On a robot's flat deck a laser scanner must stand with its base 35 mm up. Design its stand, taking the scanner's axis at deck level as datum. The scanner is 76 mm across for its lower 20 mm and 70 mm across for the upper 21 mm, which must see out all round between the hood's pillars; it has four M3 threads on a 56 mm circle, and its two cables, 5 and 3 mm thick, leave its base 15 mm behind the axis. The deck offers M4 threads at 106 mm to each side, 66 mm ahead and behind, and a 56 mm cable opening centred 25 mm behind the axis. The robot's column rises behind the scanner, and blocks its view for about 25 degrees to each side of straight back. The stand also carries four 8 mm pillars, with M3 threads in their feet, for a light hood, at 30 mm to each side and 44 mm behind, and at 54 mm to each side and 16 mm ahead. A lead from the hood needs a way down. One per robot, 120 a year, in white.

The load is a few hundred grams, so a hollow ABS moulding with 3 mm walls is stiff enough, and the cables run inside it.

The tower is 53 mm high, and the scanner sits in a round recess 18 mm deep. This hides its lower body but leaves the seeing part 2 mm above the top. The hood's pillars still stand in its view, and hide 8 to 9 degrees each. The hood's lead, 3 mm thick, hides 3 to 4 degrees straight behind, where the column blocks the view anyway. The recess is 77 mm across at its floor and widens upward by 1 degree for release.

The top measures 156 × 120 mm, enough to carry the pillars round the recess. The sides flare to 190 × 138 mm at the deck, which gives ample draft. A 240 × 160 mm flange takes the deck screws outside the tower, where a driver reaches them.

A 12 mm hole in the recess, 15 mm behind the axis, passes the scanner's two cables. A 7 mm hole at the back of the top takes the lead from the hood.

The model, in CadQuery:

```python
"""Scanner pedestal."""

from math import cos, radians, sin, tan
import cadquery as cq

SIDES = (1, -1)


def grid(dx, dy, x=0, y=0):
    """The four corners of a rectangle about x, y."""
    return [(x + i * dx / 2, y + j * dy / 2) for i in SIDES for j in SIDES]


def ring(pcd, count, start=45, x=0, y=0):
    """Points evenly spaced on a pitch circle about x, y."""
    turns = [radians(start + 360 * k / count) for k in range(count)]
    return [(x + pcd / 2 * cos(a), y + pcd / 2 * sin(a)) for a in turns]


CLEAR = {3: 3.4, 4: 4.5, 5: 5.5, 6: 6.6, 8: 9.0}
WALL, DRAFT, EDGE_R = 3, 1, 4.5
LEAN = tan(radians(DRAFT))
DECK_Z = 325
PLINTH_W = 240
PEDESTAL_L = 160
PEDESTAL_TOWER = (156, 120)
PEDESTAL_TOP = 378
PEDESTAL_SCREWS = grid(212, 132)
SCANNER_D, SCANNER_H, SCANNER_SEAT, SCANNER_PCD = 76, 41, 360, 56
HOOD_LEGS = [(s * x, y) for x, y in ((30, -44), (54, 16)) for s in SIDES]

height, seat = PEDESTAL_TOP - DECK_Z, SCANNER_SEAT - DECK_Z


def rounded(w, length, r):
    return cq.Sketch().rect(w, length).vertices().fillet(r)


def pedestal_form(t):
    w, length = PEDESTAL_TOWER
    foot = rounded(w + 34 - 2 * t, length + 18 - 2 * t, 20 - t)
    top = rounded(w - 2 * t, length - 2 * t, 20 - t)
    well_r = (SCANNER_D + 1) / 2 + t
    well = cq.Solid.makeCone(
        well_r, well_r + LEAN * SCANNER_H, SCANNER_H, pnt=cq.Vector(0, 0, seat - t)
    )
    return (
        cq.Workplane("XY")
        .placeSketch(foot, top.moved(cq.Location(cq.Vector(0, 0, height - t))))
        .loft(ruled=True)
        .cut(cq.Workplane(obj=well))
        .faces(">Z")
        .edges()
        .fillet(EDGE_R - t)
    )


pedestal = (
    cq.Workplane("XY")
    .placeSketch(rounded(PLINTH_W, PEDESTAL_L, 14))
    .extrude(WALL, taper=DRAFT)
    .union(pedestal_form(0))
    .cut(pedestal_form(WALL))
)

result = (
    pedestal.faces(">Z")
    .workplane(origin=(0, 0, height))
    .pushPoints(ring(SCANNER_PCD, 4))
    .hole(CLEAR[3])
    .pushPoints([(0, -15)])
    .hole(12)
    .pushPoints(HOOD_LEGS)
    .hole(CLEAR[3])
    .pushPoints([(0, HOOD_LEGS[0][1] - 5)])
    .hole(7)
    .pushPoints(PEDESTAL_SCREWS)
    .hole(CLEAR[4])
)
```
